All outside plugs of a power box meet at this panel, low on the front. Take x from the centre line, seen from the front, and heights from the ground. The case is 529 mm wide over its side walls. Its underside is at 20 and a removable panel starts at 161.

A mains inlet with M30 thread sits at x 205, height 115. Nine M20 sockets sit at the same height, from x 150 to x −210 at 45 mm pitch. Each thread has a flat underneath, 1 mm deep, and must not turn when its ring is tightened. M3 screws hold the panel to the side walls at x ±255, heights 59 and 125, and to the floor's front flange at x ±50 and ±150, height 59. The walls' flanges leave 483 mm between them. An M5 earth stud goes behind x 178, height 85. Plugs get pushed and pulled at every service. Clean room; 60 a year.

Ten keyed holes decide the process. A laser cuts their flats without a special punch, so the panel is laser cut from 1.52 mm steel, then bent and nickel plated for earth contact.

The holes are 30.5 and 20.5 mm across, 0.25 mm clear of the thread all round. The flat has the same clearance, so each receptacle slips in but can't turn with its plug's ring.

The sheet is 529 × 140 mm. Its sides and lower part are held by eight screws, but the top edge, 45 mm above the sockets, has none. I fold that edge back 14 mm, so that the panel doesn't give when a plug is pushed home. The fold is 474 mm long, which leaves 4.5 mm to each wall flange.

The model, in OpenSCAD:

```openscad
// Connector panel.

$fn = 96;

T = 1.52;                // 16 gauge sheet
WIDTH = 529;             // over the walls
FOOT_H = 20;
RELIEF = 2;              // width of a bend relief
PAST_BEND = 1;           // reach of a bend relief past the bend
FRONT_FOLD = 474;
PANEL_FOLD = 14;
SPLIT_Z = 160;           // between the two panels of the front
EDGE_X = 255;
COLUMN_ZS = [59, 125];
SILL_XS = [-150, -50, 50, 150];
CLEARANCE = 4.5;         // M3, roomy: the patterns lie across bends
SOCKET_Z = 115;
INLET_X = 205;
INLET_D = 30;
OUTLET_D = 20;
KEY_FLAT = 1;
OUTLET_XS = [for (i = [0:8]) 150 - 45 * i];
STUD_D = 5;
LOWER_STUD_AT = [178, 85];
LOWER_H = SPLIT_Z - FOOT_H;
eps = 0.01;

// A place on the panel, from x and z of the product. The panel is seen from inside.
module place(x, z) {
    translate([-x, z - FOOT_H - LOWER_H / 2, 0]) children();
}

function arc(c, r, from, to, steps = 24) =
    [for (i = [0:steps]) let (a = from + (to - from) * i / steps) c + r * [cos(a), sin(a)]];

// Turns the upper edge of the sheet up, between two reliefs. y: the flange's outer face.
module fold(y, length, height, relief = RELIEF) {
    root = 2 * T + PAST_BEND;
    bend = [-2 * T, 2 * T];
    difference() {
        children();
        translate([-length / 2 - relief, y - root, -eps])
            cube([length + 2 * relief, root + eps, T + 2 * eps]);
    }
    translate([0, y, 0])
        rotate([90, 0, 90])
            linear_extrude(length, center = true)
                polygon(concat(
                    [[-root - eps, 0]],
                    arc(bend, 2 * T, -90, 0),
                    [[0, height], [-T, height]],
                    arc(bend, T, 0, -90),
                    [[-root - eps, T]]
                ));
}

// Round hole through the sheet.
module pierce(d) {
    translate([0, 0, -eps]) cylinder(d = d, h = T + 2 * eps);
}

// Hole with a flat, which keeps a receptacle from turning.
module keyed_hole(d) {
    r = d / 2 + 0.25;
    translate([0, 0, -eps])
        linear_extrude(T + 2 * eps)
            intersection() {
                circle(r);
                translate([-r - 1, KEY_FLAT - r]) square(2 * r + 2);
            }
}

difference() {
    fold(LOWER_H / 2, FRONT_FOLD, PANEL_FOLD)
        translate([-WIDTH / 2, -LOWER_H / 2, 0]) cube([WIDTH, LOWER_H, T]);

    place(INLET_X, SOCKET_Z) keyed_hole(INLET_D);
    for (x = OUTLET_XS) place(x, SOCKET_Z) keyed_hole(OUTLET_D);

    // Earth stud
    place(LOWER_STUD_AT[0], LOWER_STUD_AT[1]) pierce(STUD_D);

    // Screws into the base and the walls
    for (x = SILL_XS) place(x, COLUMN_ZS[0]) pierce(CLEARANCE);
    for (s = [-1, 1], z = COLUMN_ZS) place(s * EDGE_X, z) pierce(CLEARANCE);
}
```
